A robot's operator needs its switches and plugs from above, through a 350 x 80 mm window in the deck, and this part holds them on the hull's 2 mm aluminium lid. Taking the lid's top face as datum, the deck sheet is 58 mm up and nothing may rise above 80 mm, where the load lies; the fittings are a stop button with a 40 mm head, a key switch, a gauge and a payload socket, each about 30 mm across in a 22.3 mm hole, and two sockets and an aerial, up to 24 mm across in 16.2 mm holes. The key is the tallest, at 43 mm above its panel with its seal, the switches reach 47 mm below theirs, and rain falls straight in through the window; we need 60 a year. A long load can cover the window, so the hull's tail carries a second stop button that stays in reach.

The load's height and the key fix the panel: 80 - 43 leaves at most 37 mm above the lid. I set it at 35 mm, so the key ends 2 mm below the load. The switches then reach 12 mm below the lid's face, and the lid needs an opening underneath.

The part is a channel folded from 2 mm 5052 aluminium, the same metal as the lid, so its two legs can be welded on watertight. The ends stay open for separate plates. With its back as the panel, no seam crosses the face that holds the fittings.

It is 340 x 70 mm, 5 mm inside the window all round. The seven holes lie in one row. The stop button is in the middle with 60 mm to its neighbours, so a hand can strike it without catching the key. Under a long load it is out of reach, and only the stop button on the tail serves. The others are 40 to 45 mm apart, enough for their nuts.

CAD program (CadQuery, mm):

```python
"""Console. A channel along x that stands on z = 0, its back up."""

import cadquery as cq

LID_T = 2
PANEL_HOLE = 22.3  # IEC 60947-5-1 panel hole
CONSOLE = (340, 70, 35)
CONSOLE_SPOTS = {"Signal socket": -145, "Aerial": -105, "Key switch": -60, "Stop body": 0, "Battery gauge": 60, "Payload socket": 105, "Release socket": 145}
SMALL_FITTINGS = ("Signal socket", "Release socket", "Aerial", "Breather", "Cable gland")  # on M16 threads


def block(length, width, height, radius):
    """Block on z = 0 with its long upper edges rounded."""
    return (
        cq.Workplane("XY")
        .box(length, width, height, centered=(True, True, False))
        .edges("|X and >Z")
        .fillet(radius)
    )


def panel_hole(fitting):
    return 16.2 if fitting in SMALL_FITTINGS else PANEL_HOLE


length, width, height = CONSOLE
# the bends' inside radius is one thickness
console = block(length, width, height, 2 * LID_T).cut(
    block(length, width - 2 * LID_T, height - LID_T, LID_T)
)
for fitting, x in CONSOLE_SPOTS.items():
    console = console.cut(
        cq.Workplane("XY").center(x, 0).circle(panel_hole(fitting) / 2).extrude(height)
    )

result = console
```
